- Needed: the rear closure of a gripper's air cylinder, which also holds the spring that opens the jaws. 800 a year.
- Datum: the joint face on the body, centred on the piston axis. The body's recess is 54 wide (X), and the body 50 thick (Y). The cylinder's bore is 41.9 across at the joint.
- The body offers M4 threads 18 deep on 32 x 42, two 3.1 mm dowel holes at X ±23.5, Y 11, and 3 mm air holes at X ±23, Y -14.
- The piston, 40.6 across, stops on the joint face after 12 mm of travel.
- Spring: 35 outside, free length 62.5, 10.9 N/mm. It is 29.9 long with the piston on the joint face and 41.9 at the other end.
- The -X air line feeds the spring's side of the piston. Both lines also need M5 ports at the rear, X ±22, Y -13. 8 bar. M5 x 5 set screws, sunk 0.4, plug the ports not in use.
- Room: a 56 x 56 window, to 36 behind the joint.
- Fitters open it with hand tools and must not be hurt by the spring.

The spring pushes with up to 354 N, so safe opening shapes this part. The screw seats lie 8.4 mm behind the joint. An M4 x 25 then reaches 16.6 mm into the body, and the screws let out all but 4.0 mm of the spring's preload: 4.0 x 10.9 = 44 N, which a hand can hold.

I mill it from 7075-T6 bar in three set-ups and hard anodise it. The chamber is 36.5 across, so the spring is free and a ring of joint face remains to stop the piston. Its floor is 2.5 thick and sees 32 MPa at 8 bar.

The joint bears metal to metal. An O-ring groove 1.1 deep seals the chamber, and two small seats seal the air lines. Dowels 11 mm off centre allow only one way round, so the lines cannot be swapped.

The feed is drilled in a jig, rising at 12 degrees through the end port's drilling, and a milled crescent opens it into the chamber.

CAD program (build123d, mm):

```python
"""Spring housing, in the gripper's frame: Z runs toward the jaws, and zero lies 6.4 behind the joint face, which is at Z 6.4."""

from math import cos, radians, tan
from build123d import *

M5 = (5, 0.8, 4.2)
M4_CLEAR = 4.5
DRILL_POINT, JIG_POINT, FLAT = 140, 118, 180  # point angles: carbide drill, twist drill in a jig, end mill
EDGE = 0.3  # edge break, and lead-in of holes
THICK = 50
RECESS_Z = 6.4
END_PORT_X, END_PORT_Y = 44, -13
FEED_X, FEED_Z = -23.5, -21.5
PLUG_THREAD = 6.6
PLUG_DRILL = 8
RISER_D, RISER_X, RISER_Y = 3, 46, -14  # where the lines cross the housing's joint
END_PORT_DRILL, RISER_DRILL = 26, 8  # from the housing's two faces, until they meet
FEED_D, FEED_RISE, FEED_DROP = 2.5, 12, 0.75  # starts low in its port and rises over the end plug's tip
FEED_L = THICK / 2 / cos(radians(FEED_RISE)) + FEED_D / 2
CRESCENT_D, OPEN_CRESCENT_H = 20, 2  # milled link from the feed into the chamber
OPEN_CRESCENT = (FEED_X + CRESCENT_D / 2, 0)
OPEN_CRESCENT_Z = round(FEED_Z - FEED_DROP + THICK / 2 * tan(radians(FEED_RISE)) - OPEN_CRESCENT_H / 2)
HOUSING_W, HOUSING_END = 53.8, -26
SCREW_X, SCREW_Y = 32, 42
SCREW_POCKET_W, SCREW_SEAT_Z = 8.2, -2
CHAMBER_D, CHAMBER_Z = 36.5, -23.5
JOINT_RING_D, JOINT_CORD, JOINT_GROOVE_W, JOINT_GROOVE_H = 43, 1.5, 2.2, 1.1  # squeezed by 27 percent
LINE_RING_D, LINE_CORD, LINE_SEAT_H = 4, 1, 0.75  # squeezed by 25 percent
JOINT_GROOVE_D, LINE_SEAT_D = JOINT_RING_D + 2 * JOINT_CORD, LINE_RING_D + 2 * LINE_CORD
PIN_X, PIN_Y = 47, 11  # two ISO 2338 dowels, off centre, let the housing on one way round only
PIN_D = 3
PIN_SEAT = 5
PIN_DRILL = 2.8
ON_BASE = (Align.CENTER, Align.CENTER, Align.MIN)
FRONT = Plane.XZ.offset(THICK / 2)


def underside(z):
    """A face that looks down at height z; its y runs against the gripper's."""
    return Plane((0, 0, z), (1, 0, 0), (0, 0, -1))


def funnel(length, width, radius, depth):
    """The room of a 45 degree chamfer that narrows down from a rounded rectangle at z = 0."""
    with BuildPart() as room:
        with BuildSketch():
            RectangleRounded(length, width, radius)
        extrude(amount=-depth, taper=45)
    return room.part


def stepped_hole(*steps, mouth=EDGE, point=DRILL_POINT):
    """The room of a hole that runs down from z = 0: (diameter, depth) steps, a chamfered mouth and a drill's point."""
    outline, top = [(0, 0)], 0
    if mouth:
        outline.append((steps[0][0] / 2 + mouth, 0))
        top = mouth
    for d, depth in steps:
        outline += [(d / 2, -top), (d / 2, -depth)]
        top = depth
    outline.append((0, -top - steps[-1][0] / 2 * tan(radians(FLAT - point) / 2)))
    with BuildPart() as hole:
        with BuildSketch(Plane.XZ):
            Polygon(*outline, align=None)
        revolve(axis=Axis.Z)
    return hole.part


def tapped_hole(thread, depth, drilled, mouth=EDGE):
    return stepped_hole((thread[0], depth), (thread[2], drilled), mouth=mouth)


with BuildPart() as housing:
    with Locations((0, 0, HOUSING_END)):
        Box(HOUSING_W, THICK, RECESS_Z - HOUSING_END, align=ON_BASE)
    chamfer(housing.edges().filter_by(Axis.Z), EDGE)

    # Four screw pockets, open to the broad faces
    with BuildSketch(Plane.XY.offset(HOUSING_END)):
        with GridLocations(SCREW_X, THICK, 2, 2):
            SlotCenterToCenter(THICK - SCREW_Y, SCREW_POCKET_W, rotation=90)
    extrude(amount=SCREW_SEAT_Z - HOUSING_END, mode=Mode.SUBTRACT)
    chamfer(housing.edges().group_by(Axis.Z)[0], EDGE)
    with Locations(FRONT):
        with Locations((-SCREW_X / 2, HOUSING_END), (SCREW_X / 2, HOUSING_END)):
            add(funnel(SCREW_POCKET_W + 2 * EDGE, 2 * (SCREW_SEAT_Z - HOUSING_END + EDGE), 2 * EDGE, 1.5 * EDGE), mode=Mode.SUBTRACT)

    # Spring chamber; the joint face round it stops the piston
    with Locations((0, 0, CHAMBER_Z)):
        Cylinder(CHAMBER_D / 2, RECESS_Z - CHAMBER_Z, align=ON_BASE, mode=Mode.SUBTRACT)
    chamfer(housing.edges().group_by(Axis.Z)[-1], EDGE)

    # In the joint face: the O-ring's groove, screw holes, dowel holes, and the two lines with their O-rings' seats
    with BuildSketch(Plane.XY.offset(RECESS_Z)):
        Circle(JOINT_GROOVE_D / 2)
        Circle(JOINT_GROOVE_D / 2 - JOINT_GROOVE_W, mode=Mode.SUBTRACT)
    extrude(amount=-JOINT_GROOVE_H, mode=Mode.SUBTRACT)
    with Locations((0, 0, RECESS_Z)):
        with GridLocations(SCREW_X, SCREW_Y, 2, 2):
            Hole(M4_CLEAR / 2, RECESS_Z - SCREW_SEAT_Z)
        with Locations((-PIN_X / 2, PIN_Y), (PIN_X / 2, PIN_Y)):
            add(stepped_hole((PIN_D, PIN_SEAT), (PIN_DRILL, PIN_SEAT + 1)), mode=Mode.SUBTRACT)
        with Locations((-RISER_X / 2, RISER_Y), (RISER_X / 2, RISER_Y)):
            add(stepped_hole((LINE_SEAT_D, LINE_SEAT_H), (RISER_D, RISER_DRILL), mouth=0), mode=Mode.SUBTRACT)

    # Both air lines run on to M5 ports in the end face; the opening one branches into the chamber
    with Locations(underside(HOUSING_END)):
        with Locations((-END_PORT_X / 2, -END_PORT_Y), (END_PORT_X / 2, -END_PORT_Y)):
            add(tapped_hole(M5, PLUG_THREAD, END_PORT_DRILL), mode=Mode.SUBTRACT)
    with Locations(FRONT):
        with Locations((FEED_X, FEED_Z)):
            add(tapped_hole(M5, PLUG_THREAD, PLUG_DRILL), mode=Mode.SUBTRACT)
        with Locations(Pos(FEED_X, FEED_Z - FEED_DROP) * Rot(FEED_RISE, 0, 0)):
            add(stepped_hole((FEED_D, FEED_L), mouth=0, point=JIG_POINT), mode=Mode.SUBTRACT)
    with Locations((*OPEN_CRESCENT, OPEN_CRESCENT_Z)):
        Cylinder(CRESCENT_D / 2, OPEN_CRESCENT_H, align=ON_BASE, mode=Mode.SUBTRACT)

result = housing.part
```
